An airspeed probe points forward from a boss on the leading edge of an aircraft's wing root and needs a holder that also smooths the air round its foot. The boss has a flat 20 mm face with a hole 12.3 mm wide and 8.3 mm deep. From that face, the probe's 6.8 mm foot runs from 6 mm behind to 4 mm ahead, and its 4 mm tube goes on to 119 mm ahead; the static holes, 99 mm ahead, need undisturbed air. Two 3 mm hoses, 6.4 mm across the pair, leave backwards through the boss. Probe and hoses must come out for service; 20 a year fly in drizzle at 20 m/s.

Everything about this piece is round and the air load is slight, so I turn it from ABS rod. No tool is needed for 20 a year.

A 12 mm spigot, 8 mm long, enters the boss, and the 20 mm base matches the boss's face. The body stays cylindrical for 25 mm, then tapers to 7.2 mm at 70 mm. That leaves the static holes 29 mm ahead of the tip, about seven tube diameters.

From the back, a 7 mm bore takes the probe's foot and the pair of hoses. It runs 49 mm deep, so the close 4.1 mm bore that guides the tube is only 28 mm long and easy to drill straight. The wall is 2.5 mm at the spigot and about 1.5 mm at the tip.

No shoulder stops the probe's foot where it sits, so it is glued into the 7 mm bore with elastic polyurethane, with the tube's end set 119 mm ahead of the boss's face. The spigot is bedded in silicone, which lets the fairing be pulled out with the probe and its hoses.

CAD program (CadQuery, mm):

```python
"""Pitot fairing."""

import math
import cadquery as cq

PITOT_D = 4
FAIRING_D = 20
FAIRING_L = 70


def tan(a):
    return math.tan(math.radians(a))


def turned(profile):
    """A polygon of (radius, length) points, revolved."""
    return cq.Workplane("XZ").polyline(profile).close().revolve(360, (0, 0), (0, 1))


FAIRING_TIP_D, FAIRING_BASE, FAIRING_BORE, FAIRING_CHAMFER = 7.2, 25, PITOT_D + 0.1, 0.5
FAIRING_RELIEF, FAIRING_SPIGOT = (7, 41), (12, 8)  # diameter, and reach from the boss's face: the wide bore's forward, the spigot's back

r, relief, depth = FAIRING_BORE / 2, FAIRING_RELIEF[0] / 2, FAIRING_RELIEF[1]
spigot, end = FAIRING_SPIGOT[0] / 2, -FAIRING_SPIGOT[1]

result = turned([
    (relief, end),
    (spigot - FAIRING_CHAMFER, end),
    (spigot, end + FAIRING_CHAMFER),
    (spigot, 0),
    (FAIRING_D / 2, 0),
    (FAIRING_D / 2, FAIRING_BASE),
    (FAIRING_TIP_D / 2, FAIRING_L),
    (r, FAIRING_L),
    (r, depth + (relief - r) * tan(31)),
    (relief, depth),
])
```
